From its pivot on the body, this folding drone arm reaches to a rotor axis 81.4 mm along and 9.4 mm outboard, swings 109° and must hold firmly when open but only lightly when folded; 100,000 a year. With z from its lower rim, it turns on a 6 mm pin between z 3.2 and 5.8 and in a 6.52 mm socket above z 10.9, against stops and a spring nose of 0.6 mm radius that reaches to 4 mm from the axis, and two 0.6 mm wires pass through the pivot. It houses an 8 mm motor, face at z 15.9 and 9.45 mm short of the rotor axis, and a 16.3 mm gear whose 4.74 mm neck carries a hub at z 20.5 with 0.46 N of lift, and a cover closes it from below, with screw holes 17.5 and 59.4 mm along and a snap window at the pod's front. A rotor guard plugs in from below, its two pegs in 1.6 mm holes 10.3 mm short of the rotor axis and 7.3 mm to either side.

Wires, motor and gear all go in from below, so the arm is an open channel, moulded in ABS with walls of 0.95 mm. The beam is about 9.6 mm wide and grows into a teardrop pod over gear and motor.

The root is a 10 mm barrel with a bore for the pin and a 6.4 mm trunnion on top, 3 mm long. Lift makes 0.46 × 81.4 = 37 N·mm, which pin and trunnion, 7.6 mm apart, take with 5 N each. A 3.8 mm hole through the trunnion lets the wires pass on the axis, so they only twist.

The barrel has two grooves for the spring nose. The open one has a steep 58° flank set to keep the spring bent, and the folded one has a 28° ramp. In the pod, a rib holds the motor down and a 5.5 mm hole clears the turning neck. A barb at the front and two screw bosses hold the cover.

The part in CadQuery (millimetres):

```python
"""Front left arm."""

import math
import cadquery as cq

WALL = 1.0
DRAFT = math.tan(math.radians(0.6))
SHUT_DRAFT = math.tan(math.radians(3.2))  # of notches and windows, beside which the halves of a mould shut on each other
CORNER_R = 0.5  # in the corners between walls
SIDES = (1, -1)
SMALL_BOSS = 3.2
SMALL_PILOT = 1.1
PILOT_GRIP = 4.0  # no screw goes deeper into its boss
ARMS = {
    "front": dict(length=81.4, offset=9.4, pod=19.6, swing=109, trunnion=3.0),
    "rear": dict(length=87.4, offset=7.8, pod=17.6, swing=103, trunnion=5.0),
}
ROOT_ANGLE, ELBOW_R, BEAM_Y, BEAM_HALF, ARM_WALL = 38, 8.0, 8.3, 4.8, 0.95
ROOT_Z, ROOT_TOP, BEAM_EDGE, BEAM_TOP, BEVEL = 3.4, 10.6, 11.2, 13.4, 2.3
STEP = (21.5, 28.0)  # the beam deepens between these
BARREL_R = 5.0
PIN_D = 6.0
TRUNNION_D = 6.4
WIRE_BORE = 3.8
HINGE_PLAY = 0.12
HINGE_LIFT = 0.2
DETENT_R, DETENT_DEPTH, PRELOAD, DETENT_RAMPS = 0.6, 1.0, 0.3, (28, 58)  # ramps: out of the folded groove, and out of the open one
NOSE_AT, STOP_REACH = BARREL_R - DETENT_DEPTH + DETENT_R, 8.0  # from the pivot to the middle of the detent's nose and to the stops' ends
POD_R, POD_HEEL, POD_EDGE, LEDGE_Z, POD_FRONT, TAB_ANGLE, LUG_ANGLE = 9.9, 6.4, 2.0, 7.2, -15, 48, 39
BAND_R, BAND_SHIFT = 9.8, 1.1
CATCH_HALF = 2.3
CATCH_R = 10.35
CATCH_Z = (3.6, 6.1)
GUARD_PEG, GUARD_Z = (10.3, 7.3), (1.6, 7.0, 13.2)  # behind and beside the rotor shaft; its socket's ends and its rib's top
MODULE = 0.3
PINION_TEETH = 10
GEAR_TEETH = 53
CENTRES = MODULE * (PINION_TEETH + GEAR_TEETH) / 2
MOTOR_FACE = -3.7
NECK_D = 4.8
NECK_PLAY = 0.35


def outline(points, z=0.0, inset=0.0):
    """A closed wire through corners (x, y, radius), listed anticlockwise and moved inward by inset."""
    spots, corners = [cq.Vector(p[0], p[1], z) for p in points], []
    for k, spot in enumerate(spots):
        a, b = (spot - spots[k - 1]).normalized(), (spots[(k + 1) % len(spots)] - spot).normalized()
        turn = math.atan2(a.cross(b).z, a.dot(b))
        inward = cq.Vector(-a.y - b.y, a.x + b.x, 0).normalized()
        spot = spot + inward * (inset / math.cos(turn / 2))
        if len(points[k]) > 2:
            r = max(points[k][2] - math.copysign(1, turn) * inset, CORNER_R + 0.1 if inset > 0.8 else 0.25)
            reach, bulge = r * math.tan(abs(turn) / 2), math.copysign(r / math.cos(turn / 2) - r, turn)
            corners.append((spot - a * reach, spot + inward * bulge, spot + b * reach))
        else:
            corners.append((spot,))
    edges = []
    for corner, following in zip(corners, corners[1:] + corners[:1]):
        if len(corner) == 3:
            edges.append(cq.Edge.makeThreePointArc(*corner))
        edges.append(cq.Edge.makeLine(corner[-1], following[0]))
    return cq.Wire.assembleEdges(edges)


def prism(points, z0, z1, inset=0.0, draft=DRAFT):
    """A plan that has its size at z1 and widens toward its root at z0."""
    wires = [outline(points, z0, inset - abs(z1 - z0) * draft), outline(points, z1, inset)]
    return cq.Workplane(obj=cq.Solid.makeLoft(wires, True))


def oblong(x0, x1, y0, y1, r=0.0):
    (x0, x1), (y0, y1) = sorted((x0, x1)), sorted((y0, y1))
    return [(x, y, r) if r else (x, y) for x, y in ((x0, y0), (x1, y0), (x1, y1), (x0, y1))]


def block(x0, x1, y0, y1, z0, z1, r=0.0, draft=DRAFT):
    """A rib, pad or pocket: its size at z1, drafted toward its root or mouth at z0."""
    return prism(oblong(x0, x1, y0, y1, r), z0, z1, draft=draft)


def post(x, y, z0, z1, d, draft=DRAFT):
    """A boss or hole: d across at z1, drafted toward its root or mouth at z0."""
    base, way = cq.Vector(x, y, z0), cq.Vector(0, 0, math.copysign(1, z1 - z0))
    height = abs(z1 - z0)
    if draft:
        return cq.Workplane(obj=cq.Solid.makeCone(d / 2 + height * draft, d / 2, height, base, way))
    return cq.Workplane(obj=cq.Solid.makeCylinder(d / 2, height, base, way))


def deep_pilot(x, y, mouth, floor, d):
    """A screw's hole that goes on to core out its boss: d across where the screw ends, and drafted from there both ways."""
    return post(x, y, mouth - math.copysign(1, floor - mouth), floor, d - 2 * DRAFT * (abs(floor - mouth) - PILOT_GRIP))


def lead_in(x, y, z, d, way, size=0.3):
    """The chamfer at the mouth of a bore that runs from z in the direction way."""
    return cq.Workplane(obj=cq.Solid.makeCone(d / 2 + size + 0.1, d / 2 - 0.1, size + 0.2, cq.Vector(x, y, z - way * 0.1), cq.Vector(0, 0, way)))


def turned(shape, angle):
    return shape.rotate((0, 0, 0), (0, 0, 1), angle)


def detent_groove(side, ramp, preload=0.0):
    """The nose bears on the flank at that side, and so keeps the arm against its stop; it clears the floor and the other flank."""

    def flank(angle, r):
        turn = math.radians(angle)
        return [((r - depth * math.cos(turn)) / math.sin(turn), depth - NOSE_AT - preload) for depth in (-0.6, DETENT_R + 0.03 + preload / 4)]

    bearing, free = flank(ramp, DETENT_R + 0.01), flank(60, DETENT_R + 0.12)
    points = [(side * x, y) for x, y in (*bearing, *[(-x, y) for x, y in free[::-1]])]
    return prism(points[::side], ROOT_TOP + 0.2, ROOT_Z - 0.1)


def beam_section(x, y, heading, edge, top, inset):
    half = BEAM_HALF - inset
    low, high, ridge = half + (ROOT_Z + 1) * DRAFT, half - (edge - ROOT_Z) * DRAFT, half - BEVEL + 0.6 * inset
    points = [(-low, -1), (low, -1), (high, edge - 0.7 * inset), (ridge, top - inset), (-ridge, top - inset), (-high, edge - 0.7 * inset)]
    if inset == ARM_WALL:  # the channel's corners are rounded
        points[2:] = [(*point, CORNER_R + 0.1) for point in points[2:]]
    place = cq.Location(cq.Vector(x, y, 0), cq.Vector(0, 0, 1), heading) * cq.Location(cq.Plane.named("YZ"))
    return outline(points).moved(place)


def beam_y(kind, x):
    arm = ARMS[kind]
    return BEAM_Y + (arm["offset"] - BEAM_Y) * min(max((x - 17.5) / (arm["length"] - 28 - 17.5), 0), 1)


def teardrop(z, r, heel):
    lean = math.asin((r - heel) / CENTRES)
    c, s = math.cos(lean), math.sin(lean)
    a, b = cq.Vector(-r * s, r * c, z), cq.Vector(-CENTRES - heel * s, heel * c, z)
    a2, b2 = cq.Vector(a.x, -a.y, z), cq.Vector(b.x, -b.y, z)
    return cq.Wire.assembleEdges([
        cq.Edge.makeThreePointArc(a2, cq.Vector(r, 0, z), a),
        cq.Edge.makeLine(a, b),
        cq.Edge.makeThreePointArc(b, cq.Vector(-CENTRES - heel, 0, z), b2),
        cq.Edge.makeLine(b2, a2),
    ])


def at_rotor(kind):
    return cq.Vector(ARMS[kind]["length"], ARMS[kind]["offset"], 0)


def arm_form(kind, inset=0.0):
    """An arm's outer form from its root to its pod, or the channel inside it."""
    arm, turn = ARMS[kind], math.radians(ROOT_ANGLE)
    end_x = BEAM_Y / math.tan(turn) + ELBOW_R * math.tan(turn / 2)
    rises = (0, 0, 0.1, 0.55, 1.2)
    headings = [ROOT_ANGLE * (1 - k / 4) for k in range(5)]
    elbow = [
        beam_section(end_x - ELBOW_R * math.sin(math.radians(h)), BEAM_Y - ELBOW_R * (1 - math.cos(math.radians(h))), h, ROOT_TOP - 0.7 + rise * 0.6, ROOT_TOP + rise, inset)
        for h, rise in zip(headings, rises)
    ]
    root = cq.Solid.makeLoft([beam_section(math.cos(turn), math.sin(turn), ROOT_ANGLE, ROOT_TOP - 0.7, ROOT_TOP, inset), elbow[0]], True)
    rows = [(17.5, BEAM_EDGE, BEAM_TOP), (arm["length"] - 28, BEAM_EDGE, BEAM_TOP), (arm["length"] - 10, arm["pod"] - 4.6, arm["pod"] - 2.2)]
    beam = cq.Solid.makeLoft([elbow[-1], *[beam_section(x, beam_y(kind, x), 0, edge, top, inset) for x, edge, top in rows]], True)
    taper, top = 0.016, arm["pod"] - inset
    pod = cq.Solid.makeLoft([teardrop(z, POD_R - inset - taper * z, POD_HEEL - inset - taper * z) for z in (-1, top)], True)
    pod = cq.Workplane(obj=pod).edges(">Z").fillet(POD_EDGE - inset).translate(at_rotor(kind))
    return cq.Workplane(obj=root.fuse(cq.Solid.makeLoft(elbow), beam, pod.val()))


def under_arm(depth=40):
    """All that lies below an arm's stepped rim."""
    profile = [(-20, -depth), (120, -depth), (120, 0), (STEP[1], 0), (STEP[0], ROOT_Z), (-20, ROOT_Z)]
    return cq.Workplane("XZ").polyline(profile).close().extrude(40, both=True)


def pod_band(kind):
    """The band round the front of a pod, which ends in a ledge."""
    return turned(post(BAND_SHIFT, 0, 0, LEDGE_Z, 2 * BAND_R, 0.02), POD_FRONT).translate(at_rotor(kind))


def tab_sector(kind, z0, z1, inset=0.0):
    """The part of the pod's wall that belongs to the cover."""
    reach = 14 * math.tan(math.radians(TAB_ANGLE))
    sector = prism([(0, 0), (14, -reach), (14, reach)], z0, z1, inset + (z1 - LEDGE_Z) * SHUT_DRAFT, SHUT_DRAFT)
    return turned(sector, POD_FRONT).translate(at_rotor(kind))


def pod_latch(kind):
    """The part of the pod's wall that reaches down inside the cover's tab."""
    return turned(block(7, 13, -CATCH_HALF, CATCH_HALF, LEDGE_Z + 1, CATCH_Z[0]), POD_FRONT).translate(at_rotor(kind))


def pod_barb(kind):
    low, high = CATCH_Z
    profile = [(9.4, low), (9.9, low), (CATCH_R, low + 1.4), (CATCH_R - 0.02, high), (9.4, high)]
    barb = cq.Workplane("XZ").polyline(profile).close().revolve(24, (0, 0, 0), (0, 1, 0))
    return turned(barb, POD_FRONT - 12).translate(at_rotor(kind))


def cover_screws(kind):
    """(x, y, z of the cover's underside)."""
    x = ARMS[kind]["length"] - 22
    return [(17.5, BEAM_Y, ROOT_Z), (x, beam_y(kind, x), 0)]


def guard_pegs(kind):
    return [(ARMS[kind]["length"] - GUARD_PEG[0], ARMS[kind]["offset"] + side * GUARD_PEG[1], side) for side in SIDES]


def arm_shell(kind):
    arm = ARMS[kind]
    x, y, top = arm["length"], arm["offset"], arm["pod"]
    mid_wall = arm_form(kind, WALL / 2)

    shell = arm_form(kind).union(pod_band(kind).cut(tab_sector(kind, -1, LEDGE_Z + 1, 0.5)))
    for side in SIDES:
        lug = block(8.9, 10.5, -1.4, 1.4, LEDGE_Z - 0.5, LEDGE_Z + 4.2, 0.5, 0.03)
        shell = shell.union(turned(lug, POD_FRONT + side * LUG_ANGLE).translate(at_rotor(kind)))
    for peg_x, peg_y, side in guard_pegs(kind):  # the rotor guard's sockets
        shell = shell.union(post(peg_x, peg_y, *GUARD_Z[:2], 3.5))
        shell = shell.union(post(peg_x, peg_y - side * 0.85, GUARD_Z[1] - 1, GUARD_Z[2], 1.9))
    shell = (
        shell.union(post(x, y, top - 0.5, top + 0.3, NECK_D + 2.8))
        .cut(arm_form(kind, ARM_WALL))
        .cut(under_arm())
        .cut(tab_sector(kind, -1, LEDGE_Z).cut(pod_latch(kind)))
        .union(pod_barb(kind))
    )

    # root: barrel with two detent grooves, bore for the pin, hollow trunnion
    shell = shell.union(post(0, 0, ROOT_Z, ROOT_TOP, 2 * (BARREL_R - (ROOT_TOP - ROOT_Z) * DRAFT)))
    for side in SIDES:  # the walls that meet the stops
        shell = shell.union(turned(block(2, STOP_REACH + 0.4, side * 2.2, side * 4.2, ROOT_TOP - 0.9, ROOT_Z), ROOT_ANGLE))
    trunnion = post(0, 0, ROOT_TOP + arm["trunnion"], ROOT_TOP, TRUNNION_D, -DRAFT)
    shell = (
        shell.union(trunnion.edges(">Z").chamfer(0.3))
        .cut(detent_groove(-1, DETENT_RAMPS[0]))
        .cut(turned(detent_groove(1, DETENT_RAMPS[1], PRELOAD), -arm["swing"]))
        .cut(post(0, 0, ROOT_TOP - WALL, ROOT_Z - HINGE_LIFT, PIN_D + HINGE_PLAY, -DRAFT))
        .cut(lead_in(0, 0, ROOT_Z, PIN_D + HINGE_PLAY, 1))
        .cut(post(0, 0, ROOT_Z, ROOT_TOP + 6, WIRE_BORE))
        .cut(turned(block(0, 6, -1.2, 1.2, ROOT_Z - 1, ROOT_TOP - WALL - 0.1), ROOT_ANGLE))
    )

    for sx, sy, sz in cover_screws(kind):
        shell = shell.union(post(sx, sy, top, sz + 2.3, SMALL_BOSS).intersect(mid_wall))
        shell = shell.cut(deep_pilot(sx, sy, sz + 2.3, BEAM_TOP - 1.8, SMALL_PILOT))
    rib = block(x - CENTRES - 7, x - CENTRES - 2.3, y - 0.55, y + 0.55, top, top + MOTOR_FACE + 0.02)
    shell = (
        shell.union(rib.intersect(mid_wall))  # holds the motor down
        .cut(post(x, y, top - 2, top + 2, NECK_D + 2 * NECK_PLAY, 0))
        .cut(lead_in(x, y, top - ARM_WALL, NECK_D + 2 * NECK_PLAY, 1))
    )
    for px, py, _ in guard_pegs(kind):
        shell = shell.cut(post(px, py, GUARD_Z[0] - 0.1, GUARD_Z[1] - 1, 1.6))
    return shell


result = arm_shell("front").mirror("XZ")
```
